Hold a small gearmotor flat against the underside of a robot's 2.5 mm deck, so that pupils can fit it without glue. Distances run back from the gearbox's front face: the wheel's middle is 2 mm ahead of it, the wheel's hub begins 6.5 mm behind it, the deck ends at 8 mm, the gearbox's back plate (12 x 10 x 0.8 mm, square-cornered) ends at 9 mm, and a can 12 mm wide and 10 high with round sides follows for 15 mm. The deck has two 2.2 mm holes at 13.75 mm, 9.75 mm to each side of the shaft's line. In the worst case the wheel pushes up with 21 N, and the motor must not creep along its axis when the wheel is pressed on; 10,000 are needed a year, and any new tool must open straight, without slides.

The wheel pushes up outside the deck's edge and tries to pull the motor's inner end down. The lever is 10 mm against 5.75 mm to the holes, so the two M2 screws hold 37 N between them.

At this volume an ABS moulding pays. It is an arch, 1.4 mm thick at the sides, 1.5 mm in the roof and up to 1.9 mm at the rounded shoulders, with two ears 4 mm high. Ears and walls stand flat on the deck, so tightening the screws bends nothing. Each ear has a pocket for an M2 nut, with 2 mm of plastic under the nut and three ribs that keep it in.

The gearbox's back plate sits in a 0.9 mm gap between the arch's end and two hooks, which holds the motor both ways along its axis. The tunnel has 0.15 mm of play a side for moulding spread. Four ribs at the can's sides and one in the roof take it up, each crushing by 0.07 mm. The tunnel opens toward the deck and has draft, so one straight core forms it.

The model, in build123d:

```python
"""Motor saddle. Built upside down: the deck's face is at z = 0, z points down from it, and the wheel is toward +y. y = 0 lies 14.75 mm behind the gearbox's front face. Its ears and walls stand on the deck, so the screws bend nothing.

The gearbox's back plate lies between the arch's end and the hooks, which holds the motor both ways along its axis."""

from math import radians, tan
from build123d import *

UP = (Align.CENTER, Align.CENTER, Align.MIN)
DOWN = (Align.CENTER, Align.CENTER, Align.MAX)
SIDES = (-1, 1)  # left, right
RIB_D = 0.7
DRAFT, LEAD_IN, ROOT_R = 1, 0.3, 0.5
MOTOR_W = 12
MOTOR_H = 10
MOTOR_PLATES = ((0, 1), (-4.7, 0.7), (-8.2, 0.8))  # front face and thickness
SADDLE_L, SADDLE_WALL, SADDLE_R = 11.5, 1.5, 5
SADDLE_HOLES, SADDLE_EAR_Y, SADDLE_EAR_D, SADDLE_EAR_H = 19.5, 1, 7.5, 4  # the ears stand a little toward the wheel
SADDLE_SEAT, SADDLE_PLAY, NUT_PLAY = 2, 0.15, 0.1  # where the nuts bear, and the play a side round motor and nuts
SADDLE_CRUSH, SADDLE_RIBS = 0.07, 7  # crush ribs take up that play: their grip, and their spacing along the can
HOOK_T, HOOK_IN, HOOK_PLAY = 1.2, 0.7, 0.1  # two hooks reach round the gearbox's back plate
SADDLE_W = MOTOR_W + 2 * (SADDLE_PLAY + SADDLE_WALL)
HOOK_Y = SADDLE_L / 2 + MOTOR_PLATES[-1][1] + HOOK_PLAY
M2_HOLE = 2.2
NUTS = {1.6: (3.2, 1.3), 2: (4, 1.6), 3: (5.5, 2.4)}  # ISO 4032


def saddle_tunnel():
    """The room for the N20's can, open toward the deck."""
    half = MOTOR_W / 2 + SADDLE_PLAY
    mouth = half + tan(radians(DRAFT)) * MOTOR_H / 2
    with BuildSketch(Plane.XZ) as tunnel:
        with Locations((0, MOTOR_H / 2)):
            Circle(half)
            Rectangle(2 * MOTOR_W, MOTOR_H + 2 * SADDLE_PLAY, mode=Mode.INTERSECT)
        Polygon((-mouth, 0), (mouth, 0), (half, MOTOR_H / 2), (-half, MOTOR_H / 2), align=None)
        Rectangle(2 * MOTOR_W, MOTOR_H, align=(Align.CENTER, Align.MAX), mode=Mode.SUBTRACT)
    return tunnel.sketch


def hook_block():
    """What the two hooks are cut from: it carries the arch's walls on, as high as the ears."""
    with BuildPart() as block:
        with BuildSketch(), Locations((0, SADDLE_EAR_Y)):
            Rectangle(SADDLE_W, HOOK_Y + HOOK_T - SADDLE_EAR_Y, align=(Align.CENTER, Align.MIN))
        extrude(amount=SADDLE_EAR_H, taper=DRAFT)
    return block.part


def crush_rib(length):
    """Along z, with a pointed lead-in below its origin."""
    with BuildPart() as rib:
        Cylinder(RIB_D / 2, length, align=UP)
        Cone(RIB_D / 8, RIB_D / 2, LEAD_IN * 2, align=DOWN)
    return rib.part


top, rib_in = MOTOR_H + SADDLE_PLAY + SADDLE_WALL, RIB_D / 2 - SADDLE_CRUSH
with BuildPart() as saddle:
    with BuildSketch(Plane.XZ) as arch:
        Trapezoid(SADDLE_W, top, 90 - DRAFT, align=(Align.CENTER, Align.MIN))
        fillet(arch.vertices().group_by(Axis.Y)[-1], SADDLE_R)
    extrude(amount=SADDLE_L, both=True)
    with BuildSketch(Plane.YZ):
        Trapezoid(SADDLE_L, 2 * top, 90 - DRAFT / 2, align=(Align.CENTER, Align.MIN))
    extrude(amount=SADDLE_HOLES, both=True, mode=Mode.INTERSECT)
    with BuildSketch(), Locations((0, SADDLE_EAR_Y)):
        SlotCenterToCenter(SADDLE_HOLES, SADDLE_EAR_D)
    extrude(amount=SADDLE_EAR_H, taper=DRAFT)
    fillet([edge for edge in saddle.edges(Select.NEW) if edge.center().Z > 0.01], ROOT_R)
    add(hook_block())
    with BuildSketch(Plane.YZ, mode=Mode.PRIVATE) as reach, Locations((HOOK_Y, 0)):  # the tunnel ends at the hooks, in a lead-in for the plate
        Polygon((-2 * SADDLE_L, 0), (LEAD_IN, 0), (0.05, LEAD_IN), (-0.05, SADDLE_EAR_H), (-0.05, top), (-2 * SADDLE_L, top), align=None)
    with BuildPart(mode=Mode.SUBTRACT):
        extrude(saddle_tunnel(), amount=SADDLE_L, both=True)
        extrude(reach.sketch, amount=MOTOR_W, both=True, mode=Mode.INTERSECT)
    with BuildSketch(Plane.XZ):  # between the hooks' tips
        Trapezoid(MOTOR_W - 2 * HOOK_IN, 2 * SADDLE_EAR_H, 90 - DRAFT, align=(Align.CENTER, Align.MIN))
    extrude(amount=-SADDLE_L, mode=Mode.SUBTRACT)
    with Locations((0, 0, MOTOR_H / 4)), GridLocations(MOTOR_W + 2 * rib_in, SADDLE_RIBS, 2, 2):  # four ribs pinch the can's sides
        add(crush_rib(MOTOR_H / 2))
    with Locations(Location((0, 0, MOTOR_H + rib_in), (90, 0, 0))):  # one in the roof holds it on the deck
        Cylinder(RIB_D / 2, SADDLE_RIBS)
    ears = [(side * SADDLE_HOLES / 2, SADDLE_EAR_Y) for side in SIDES]
    with BuildSketch(Plane.XY.offset(SADDLE_SEAT)), Locations(*ears):  # pockets for ISO 4032 M2 nuts
        RegularPolygon(NUTS[2][0] / 2 + NUT_PLAY, 6, major_radius=False, rotation=30)
    extrude(amount=top, taper=-DRAFT / 2, mode=Mode.SUBTRACT)
    with Locations(*ears):
        Hole(M2_HOLE / 2)
        with PolarLocations(NUTS[2][0] / 2 + rib_in, 3), Locations(Location((0, 0, SADDLE_EAR_H - 2 * LEAD_IN), (180, 0, 0))):  # three keep each nut in
            add(crush_rib(SADDLE_EAR_H - SADDLE_SEAT - 2 * LEAD_IN))

result = saddle.part
```
